This half cover, rear on a robot's left upper arm (described here) and front on the right, keeps fingers and fluid from the elbow; 600 a year. Heights are from the elbow's axis, which runs sideways, and widths from the arm's centre line. The front half meets it in the arm's mid-plane, and keeps a stub of its moulding gate on the inner rim, 70 above the axis. At the top the arm has a disc of 98.9 mm diameter, from 113 to 127 high, with M3 threads on both sides at 117.5, 8 mm behind the mid-plane. A lug 49.2 mm outboard has one more thread, 27 below the axis and 8 behind. The elbow drive's flange, 75 mm across, turns across the centre line, from 4 mm inboard to 3.5 mm outboard, and its screw heads reach 6.5 mm outboard. The forearm fills the inner half at the elbow, where its rounded end reaches 51 mm from the axis, and it folds forward by 120 degrees and back by 36. Its outer half begins 53 mm below the axis and swings round this shell's lower end. A ring that turns begins at 127.8 high. The shell carries only knocks.

The elbow shapes this shell. On the inner side it must leave the forearm free, so below 53 mm above the axis the inner half is cut away. That clears the forearm's rounded end by 2 mm, and the cut slopes at 30 degrees to suit the 120 degree fold. A 77 mm opening passes the drive's flange with 1 mm all round. The lower end is rounded and reaches 50 mm below the axis, 3 mm clear of the forearm's outer half.

Such a form, in a pair of halves, is a job for injection moulding. I choose ABS with a 2.5 mm wall. The parting lies in the arm's mid-plane, and the ends lean by 0.7 degrees so that the shell leaves the mould. The three screw holes lie across the draw, so they are drilled and countersunk afterwards, in a jig. Inside corners have R1.25 against cracking.

The round top ends at 126 mm, below the turning ring, and fits the disc with 0.05 mm of play. Three countersunk M3 screws hold the half: two in the disc and one in the lug, so the long lower end cannot flap. The wall over the elbow drive has no vent slot: one of 57 x 6 mm would let fluid straight in on the drive, most of all on the right arm held forward, where it would face up. I ask the designer of the other half for the same whole wall, as that half faces up on the left arm. The seam and the 1 mm round the flange stay open, so the shell sheds a splash but does not seal.

CAD program (build123d, mm):

```python
"""Upper arm shell A, as on the left arm: x runs up from the elbow's axis, y outboard from the arm's centre line, and z back from the mid-plane."""

import math
from bisect import bisect
from itertools import accumulate
from typing import NamedTuple
from build123d import *

def sin(degrees):
    return math.sin(math.radians(degrees))


def cos(degrees):
    return math.cos(math.radians(degrees))


def tan(degrees):
    return math.tan(math.radians(degrees))


def grid(us, vs):
    return [(u, v) for u in us for v in vs]


def both(v, about=0):
    return (about - v, about + v)


def rectangle(u0, u1, v0, v1, r=0):
    return [(u0, v0, r), (u1, v0, r), (u1, v1, r), (u0, v1, r)]


SHOULDER_Z = 1407
A3_X = 286  # shoulder roll axis
ARM_X = 293  # axis of the hanging arm
ELBOW_Z = 1123
SHELL = 2.5  # wall of the moulded shells
SHELL_DRAFT = 0.7  # of the shells' ends
SEAM_GAP = 0.3
SHELL_COVE = SHELL / 2  # radius in the shells' inside corners
OVERRUN = 8  # of a shell's room and side windows past its outside
GATE_RELIEF, RELIEF_SKIN = (10, 0.6), 0.9  # length and depth of the room in a shell's rim for the other half's gate, and the skin that hides it
SEAM_OFFSET = 8  # from a shell's seam to its screws
CLEAR = {2.5: 2.7, 3: 3.4, 4: 4.5, 5: 5.5, 6: 6.6, 8: 9}  # clearance holes
SUNK_HEAD = {3: (6.72, 2), 4: (8.96, 2.5), 8: (17.92, 5)}  # ISO 10642: diameter, key
A4_FACE = 1250 - SHOULDER_Z
ARM_OFFSET = ARM_X - A3_X
UPPER_R = 52
ELBOW_FOLD = 120
ELBOW_GAP = 53  # from the elbow's axis to the notches
UPPER_ROWS = [(-50, -52, 52, 43, 6), (15, -52, 52, 43, 6), (45, -50, 52, 43.5, 4.5), (80, -50, 52, 45.5, 2.6), (112, -52, 52, UPPER_R, 2), (126, -52, 52, UPPER_R, 2)]
GATES = {"link": 70, "hood": -71, "root": -110, "upper arm": 70, "forearm": -110, "cuff": 70, "neck": 56, "head": 10}  # along the shells' rims
ELBOW_LUG_Z = -27
UPPER_DISC = 14
CUT = Mode.SUBTRACT
AXES = {"x": (1, 0, 0), "y": (0, 1, 0), "z": (0, 0, 1)}
CENTRE = ((0, 0),)


def plane_at(axis, at):
    """The sketch plane across an axis: (y, z) across x, (x, z) across y, (x, y) across z."""
    return {"x": Plane.YZ.offset(at), "y": Plane.XZ.offset(-at), "z": Plane.XY.offset(at)}[axis]


def outline(corners, plane=Plane.XY):
    """A sketch through corners (u, v) or (u, v, radius)."""
    points, bends = [Vector(c[0], c[1]) for c in corners], []
    for k, (corner, p) in enumerate(zip(corners, points)):
        r = corner[2] if len(corner) > 2 else 0
        back, on = (points[k - 1] - p).normalized(), (points[(k + 1) % len(points)] - p).normalized()
        half = back.get_angle(on) / 2
        bends.append((p + back * (r / tan(half)), p + (back + on).normalized() * (r / sin(half) - r), p + on * (r / tan(half))) if r else (p,))
    edges = []
    for bend, following in zip(bends, bends[1:] + bends[:1]):
        if len(bend) == 3:
            edges.append(Edge.make_three_point_arc(*bend))
        if (following[0] - bend[-1]).length > 1e-6:
            edges.append(Edge.make_line(bend[-1], following[0]))
    return plane * Face(Wire(edges))


def pad(axis, a, b, corners, mode=Mode.ADD):
    """Extrudes an outline along an axis from a to b."""
    extrude(outline(corners, plane_at(axis, a)), amount=b - a, dir=AXES[axis], mode=mode)


def boss(axis, a, b, d, spots=CENTRE, mode=Mode.ADD):
    """Cylinders along an axis from a to b."""
    with Locations(plane_at(axis, (a + b) / 2)), Locations(*spots):
        Cylinder(d / 2, abs(b - a), mode=mode)


def turned(corners, mode=Mode.ADD):
    """Revolves a profile of (radius, z) about z."""
    revolve(outline(corners, Plane.XZ), Axis.Z, mode=mode)


def aim(origin, z, x=None):
    """A place whose z points the given way."""
    return Plane(origin=origin, z_dir=z, x_dir=x).location


def on(axis, at, spots, way=1):
    """Places on a face across an axis, looking along it (way 1) or against it."""
    return [aim(plane_at(axis, at).from_local_coords(s), Vector(AXES[axis]) * way) for s in spots]


def countersinks(places, size, depth):
    """Holes for ISO 10642 screws, whose heads lie flush at the places."""
    head, hole = SUNK_HEAD[size][0] / 2, CLEAR[size] / 2
    with BuildPart() as tool:
        turned([(0, 0.5), (head + 0.5, 0.5), (hole, hole - head), (hole, -depth), (0, -depth)])
    with Locations(*places):
        add(tool.part, mode=CUT)


def seam_screws(radius, frame):
    """Four radial places round the frame's z, two on each side of the seam, which lies in its x-z plane."""
    a = round(math.degrees(math.asin(SEAM_OFFSET / radius)))
    return [frame * aim((radius * cos(t), radius * sin(t), 0), (cos(t), sin(t), 0)) for t in (a, 180 - a, 180 + a, -a)]


def section(x, y0, y1, high, n, lean):
    """Half an oval across x, its top leaning toward +x. n: 2 an ellipse, 6 nearly square; full ones close in for draft."""
    y, half, slope = (y0 + y1) / 2, (y1 - y0) / 2, tan(min(2 * (n - 2), 1.2))
    turns = [k * 180 / 400 for k in range(401)]
    rise = [abs(sin(t)) ** (2 / n) if 0 < k < 400 else 0 for k, t in enumerate(turns)]
    fine = [Vector(x + lean * high * r, y + (half - min(slope * high, 0.6 * half) * r) * math.copysign(abs(cos(t)) ** (2 / n), cos(t)), high * r) for t, r in zip(turns, rise)]
    run = [0, *accumulate((b - a).length for a, b in zip(fine, fine[1:]))]
    spots = [(bisect(run, s := run[-1] * k / 16) - 1, s) for k in range(1, 16)]
    points = [fine[0], *(fine[i] + (fine[i + 1] - fine[i]) * ((s - run[i]) / (run[i + 1] - run[i])) for i, s in spots), fine[-1]]
    ways = [Vector(lean * way, -slope, way).normalized() * (run[-1] / 16) for way in (1, -1)]
    return Wire([Edge.make_spline(points, ways, parameters=list(range(17)), scale=False), Edge.make_line(points[-1], points[0])])


def barrel_end(row, depth, about):
    """Rows that close an end as a barrel about y or z."""
    x, y0, y1, high, n = row
    y, rows = (y0 + y1) / 2, []
    for f in (0.12, 0.2, 0.3, 0.4, 0.5, 0.6, 0.7, 0.8, 0.87, 0.93, 0.97, 0.99, 1):
        fy, fz = (1 - (1 - f) ** 3 * 0.12, f) if about == "y" else (f, 1 - (1 - f) ** 6 * 0.4)
        rows.append((x + depth * (1 - math.sqrt(1 - f * f)), y + (y0 - y) * fy, y + (y1 - y) * fy, high * fz, n))
    return rows


def even(rows, count=30):
    """Rows at even steps, on curves that pass through the given ones and never overshoot them."""
    steps = [math.hypot(b[0] - a[0], max(abs(v - u) for u, v in zip(a[1:4], b[1:4]))) for a, b in zip(rows, rows[1:])]
    rates = [[(v - u) / h for u, v in zip(a, b)] for a, b, h in zip(rows, rows[1:], steps)]
    slopes = [rates[0], *([2 * p * q / (p + q) if p * q > 0 else 0 for p, q in zip(a, b)] for a, b in zip(rates, rates[1:])), rates[-1]]
    out = []
    for i in range(count):
        s, k = i * sum(steps) / (count - 1), 0
        while k < len(steps) - 1 and s > steps[k]:
            s, k = s - steps[k], k + 1
        t, h = s / steps[k], steps[k]
        out.append([(1 + 2 * t) * (1 - t) ** 2 * a + t * (1 - t) ** 2 * h * p + t * t * (3 - 2 * t) * b + t * t * (t - 1) * h * q
                    for a, b, p, q in zip(rows[k], rows[k + 1], slopes[k], slopes[k + 1])])
    return out


def half_body(rows, wall=0, start=None, end=None):
    """A smooth solid through rows (x, y0, y1, height, n). With wall: the room inside it, which runs on past an open end."""
    rows = [(x, y0 + wall, y1 - wall, high - wall, n) for x, y0, y1, high, n in rows]
    for way, how in ((1, start), (-1, end)):
        first, rest = (rows[0], rows[1:]) if way > 0 else (rows[-1], rows[-2::-1])
        first = (first[0] + way * (wall if how else -OVERRUN * bool(wall)), *first[1:])
        rows = ((barrel_end(first, way * (how[0] - wall), how[1]) if how else [first]) + rest)[::way]
    rows = even(rows)
    return Solid.make_loft([section(*row, tan(SHELL_DRAFT) * (1 - 2 * (row[0] - rows[0][0]) / (rows[-1][0] - rows[0][0]))) for row in rows])


class Form(NamedTuple):
    """A moulded shell: its outside, the room in it, the x of the gate on its +y rim, openings that the core forms, recesses and windows that the cavity forms, and its screws."""
    outside: Solid
    room: Solid
    gate: float
    openings: tuple = ()
    recesses: tuple = ()
    screws: tuple = ()
    mate: tuple = (1, -1)  # how x and y of the other half run in this one

    def rim(self, x, side):
        """The y of the outside at the seam."""
        return side * max(side * p.Y for p, _ in self.outside.find_intersection_points(Axis((x, 0, SEAM_GAP), (0, 1, 0))))


def coved(room):
    """The room in a shell with its creases rounded, but for those at the parting and round the open end."""
    room = room.solid()
    mouth = room.faces().filter_by(GeomType.PLANE).filter_by(lambda face: abs(face.normal_at().X) > 0.99).sort_by(SortBy.AREA)[-1]

    def crease(edge):
        normals = [face.normal_at(edge @ 0.5) for face in room.faces() if edge in face.edges()]
        return (edge @ 0.5).Z > SEAM_GAP and edge not in mouth.edges() and normals[0].get_angle(normals[-1]) > 30
    return room.fillet(SHELL_COVE, room.edges().filter_by(crease))


def solid_pad(axis, a, b, corners):
    with BuildPart() as tool:
        pad(axis, a, b, corners)
    return tool.part


def solid_boss(axis, a, b, d, spot=(0, 0)):
    with BuildPart() as tool:
        boss(axis, a, b, d, [spot])
    return tool.part


def gate_relief(form, other_hand=False):
    """Takes the vestige of the other half's gate, so that the seam closes."""
    x, side, (length, depth) = form.gate * form.mate[0], form.mate[1] * (-1 if other_hand else 1), GATE_RELIEF
    rim = form.rim(x, side)
    return solid_pad("z", -1, SEAM_GAP / 2 + depth, rectangle(*both(length / 2, x), rim - side * 2 * SHELL, rim - side * RELIEF_SKIN, 1))


def in_half(places, along=(0, 0, 1)):
    """Those of a link's screws that hold its rear half shell, in the frame of that shell."""
    return [aim((0, 0, 0), (0, 1, 0), along).inverse() * place for place in places if place.position.Y > 0]


A4_IN_ROOT = aim((ARM_OFFSET, 0, A4_FACE), (0, 0, -1), (1, 0, 0))
A4_IN_UPPER = Pos(-ARM_OFFSET, 0, SHOULDER_Z - ELBOW_Z) * A4_IN_ROOT
UPPER_SCREWS_Z = A4_IN_UPPER.position.Z - UPPER_DISC + 4.5
UPPER_SCREWS = [*seam_screws(UPPER_R, Pos(0, 0, UPPER_SCREWS_Z)), *on("x", UPPER_R - SEAM_OFFSET * tan(1.2), grid(both(SEAM_OFFSET), [ELBOW_LUG_Z]))]


def elbow_notch(way, wall):
    """What the other link sweeps: the upper arm (way 1) gives up its inner half, the forearm (way -1) its outer half."""
    slope = tan(ELBOW_FOLD - 90)

    def plan(z):
        far, x, y = -way * 80, way * (ELBOW_GAP + slope * z + wall * math.hypot(1, slope)), way * (0.5 + wall + z * tan(SHELL_DRAFT))
        return outline([(far, far), (x, far), (x, y, SHELL_COVE + wall), (far, y)], plane_at("z", z))
    with BuildPart() as notch:
        loft([plan(-1), plan(60)], ruled=True)
    return notch.part


def upper_arm_form():
    shape = dict(start=(50, "y"))
    return Form(half_body(UPPER_ROWS, **shape) - elbow_notch(1, 0), coved(half_body(UPPER_ROWS, SHELL, **shape) - elbow_notch(1, SHELL)), GATES["upper arm"],
                (solid_boss("y", -UPPER_R - OVERRUN, 6, 77),), screws=in_half(UPPER_SCREWS))


other_hand = False
form = upper_arm_form()
other_hand = other_hand

with BuildPart() as shell:
    add(form.outside)
    for tool in (form.room, *form.openings, *form.recesses):
        add(tool, mode=CUT)
    split(bisect_by=plane_at("z", SEAM_GAP / 2), keep=Keep.TOP)
    add(gate_relief(form, other_hand), mode=CUT)
    countersinks(form.screws, 3, SHELL + 3)
    if other_hand:
        mirror(about=Plane.XZ, mode=Mode.REPLACE)

result = shell.part
```
